Design the turning core of a robot arm's turret. Heights are from its worm wheel's middle.

The wheel grips a 60 mm round from -2 up to 7. A loose spacer ring fills 7 to 27, and a crossed roller bearing, 60 × 90 × 13, sits from 27 to 40. Above it a steel seal race, bored 65.92 mm for a 66 mm seat and 5.8 wide, must stay tight at -20 °C. The shoulder gearbox lands at 46, on a 45 mm pilot recess 2.5 deep. Eight M4 screws on a 53 mm circle, ±15° and ±45° off the fore-and-aft line, come up from under the wheel into the gearbox and clamp the stack.

A 42 mm motor hangs inside, shaft upward: 24 mm pilot, four M4 on a 33 circle. A sensor lead passes 26 mm straight left of centre in a 6 mm grommet.

The arm tips it with up to 200 N m. Thirty yearly.

Between the motor and the bearing's bore there are only 9 mm a side for wall, air and eight long screws. I bore the hub to 44 mm, which leaves 1 mm round the motor and an 8 mm wall. The 4.5 mm screw holes leave as little as 1.25 mm outside them, so I choose hard 7075. Stress is low: 200 N m / 12.9 cm³ = 16 MPa.

It is turned from bar. The 60 mm barrel carries wheel, spacer and bearing, and a 66 mm head forms the shoulder that the bearing's inner ring is pulled against. The barrel ends at -1.8, 0.2 short of the wheel's floor, so the screws clamp the rings and not the barrel.

The head's 66 mm edge takes the seal race, pressed on. Its 8 mm top holds the motor by countersunk screws and rises 2 mm as the gearbox's pilot. A 6 mm hole takes the lead's grommet.

The model, in build123d:

```python
"""Turret hub."""

import math
from build123d import *

FIT = 0.04  # off a spigot or a running shaft
LEAD_IN = 0.5
CLEARANCE = {2.5: 2.9, 3: 3.4, 4: 4.5, 5: 5.5, 6: 6.6, 8: 8.4}  # ISO 273
SUNK_HEAD = 2.24  # ISO 10642, in diameters
BEARINGS = {  # bore, outside, width
    "6004": (20, 42, 12), "6202": (15, 35, 11), "6805": (25, 37, 7), "6906": (30, 47, 9),
    "7002": (15, 32, 9), "30203": (17, 40, 13.25), "RB6013": (60, 90, 13),
}
SENSOR_HOLE = 6
Z = Vector(0, 0, 1)
FEATURES = []  # the machined features of the piece being built, in order


def note(kind, **sizes):
    FEATURES.append(dict(kind=kind, **sizes))


def polar(radius, angle):
    return radius * math.cos(math.radians(angle)), radius * math.sin(math.radians(angle))


def level(spots, z):
    return [(x, y, z) for x, y in spots]


def circle(pcd, count, z, start=0, centre=(0, 0)):
    """The points of a bolt circle."""
    spots = [polar(pcd / 2, start + 360 * k / count) for k in range(count)]
    return [(centre[0] + x, centre[1] + y, z) for x, y in spots]


def outline(spots, radius=0, plane=Plane.XY):
    """A polygon with rounded corners; a third number in a point is that corner's own radius."""
    flat = [spot[:2] for spot in spots]
    clockwise = sum(a[0] * b[1] - a[1] * b[0] for a, b in zip(flat, flat[1:] + flat[:1])) < 0
    with BuildSketch(plane) as sketch:
        Polygon(*(flat[::-1] if clockwise else flat), align=None)
        for spot in spots:
            if r := spot[2] if len(spot) > 2 else radius:
                fillet(sketch.vertices().sort_by_distance((*spot[:2], 0))[0], r)
    return sketch.sketch


def cutter(profile, points, out):
    """Cuts a round profile of (radius, depth) at each point; out is the normal of the face."""
    edge = [(0, 0, 0), *[(r, 0, -depth) for r, depth in profile]]
    tool = Solid.revolve(Face(Wire.make_polygon(edge)), 360, Axis.Z)
    add([tool.moved(Location(Plane(point, z_dir=out))) for point in points], mode=Mode.SUBTRACT)


def drilled(points, out, d, depth, ream=False, sink=0):
    """Holes through a wall of that depth, countersunk to that diameter."""
    mouth = [(sink / 2, 0), (d / 2, (sink - d) / 2)] if sink else [(d / 2, 0)]
    cutter([*mouth, (d / 2, depth), (0, depth)], points, out)
    note("hole", points=points, out=out, d=d, depth=depth, through=True, ream=ream, **({"sink": sink} if sink else {}))


def clear(points, out, thread, depth):
    drilled(points, out, CLEARANCE[thread], depth)


def sunk(points, out, thread, depth):
    """Countersunk clearance holes."""
    r, head = CLEARANCE[thread] / 2, SUNK_HEAD * thread / 2
    cutter([(head, 0), (r, head - r), (r, depth), (0, depth)], points, out)
    note("hole", points=points, out=out, d=2 * r, depth=depth, through=True, sink=2 * head)


def turned(start, outside, inside=(), edge=LEAD_IN):
    """Revolves steps of (diameter, z at which it ends) about z, and chamfers the outer corners."""
    def stairs(steps):
        ends = [start, *[z for _, z in steps]]
        return [Vector(d / 2, z) for k, (d, _) in enumerate(steps) for z in ends[k:k + 2]]
    loop = stairs(outside) + stairs(inside or [(0, outside[-1][1])])[::-1]
    profile = []
    for before, corner, after in zip(loop[-1:] + loop, loop, loop[1:] + loop[:1]):
        back, on = before - corner, after - corner
        if corner.X > 0 and on.cross(back).Z > 0 and min(back.length, on.length) > 1.9 * edge > 0:
            profile += [corner + back.normalized() * edge, corner + on.normalized() * edge]
        else:
            profile.append(corner)
    revolved([(p.X, p.Y) for p in profile])


def revolved(profile):
    revolve(outline(profile, plane=Plane.XZ), Axis.Z)
    note("turned", profile=profile)


GEARMOTORS = {  # diameter, lengths of (head, motor with encoder, brake), pilot, bolt circle, thread, shaft, shaft length, key length
    "Travel": (52, (66, 92, 22), 28, 40, 4, 12, 28, 14),
    "Shoulder": (42, (70, 34, 16), 24, 33, 4, 10, 29, 17),
    "Elbow": (42, (70, 34, 16), 24, 33, 4, 10, 29, 17),
    "Joint": (32, (56, 46, 16), 17, 25, 3, 8, 24, 13),
    "Turret": (32, (56, 38, 16), 17, 25, 3, 8, 24, 13),
    "Jaw": (32, (56, 38, 16), 17, 25, 3, 8, 24, 13),
    "Roll": (26, (48, 36, 16), 13, 20, 3, 8, 25, 13),
}


def motor_screws(size, z, centre=(0, 0)):
    return circle(GEARMOTORS[size][3], 4, z, 45, centre)


TURRET_BEARING_Z = 27
TURRET_TOP = 46
TURRET_SEAT = TURRET_BEARING_Z + BEARINGS["RB6013"][2]
TURRET_RACE = (66, 70, TURRET_TOP - TURRET_SEAT - 0.2, 0.08)  # seat, outside, length, interference
HUB_SCREWS = [polar(26.5, angle + half) for angle in (-45, -15, 15, 45) for half in (0, 180)]
HUB_PILOT = 45
HUB_BORE, HUB_LEAD_WAY = 44, (0, 26)  # for the shoulder's motor and its sensor's lead

start, top = -1.8, TURRET_TOP + 2
with BuildPart() as hub:  # the shoulder motor hangs in it
    turned(start, [(60, TURRET_SEAT), (TURRET_RACE[0], TURRET_TOP), (HUB_PILOT - FIT, top)], [(HUB_BORE, TURRET_SEAT), (GEARMOTORS["Shoulder"][2], top)])
    sunk(motor_screws("Shoulder", top), Z, 4, top - TURRET_SEAT)
    clear(level(HUB_SCREWS, start), -Z, 4, TURRET_TOP - start)
    drilled([(*HUB_LEAD_WAY, start)], -Z, SENSOR_HOLE, TURRET_TOP - start)

result = hub.part
```
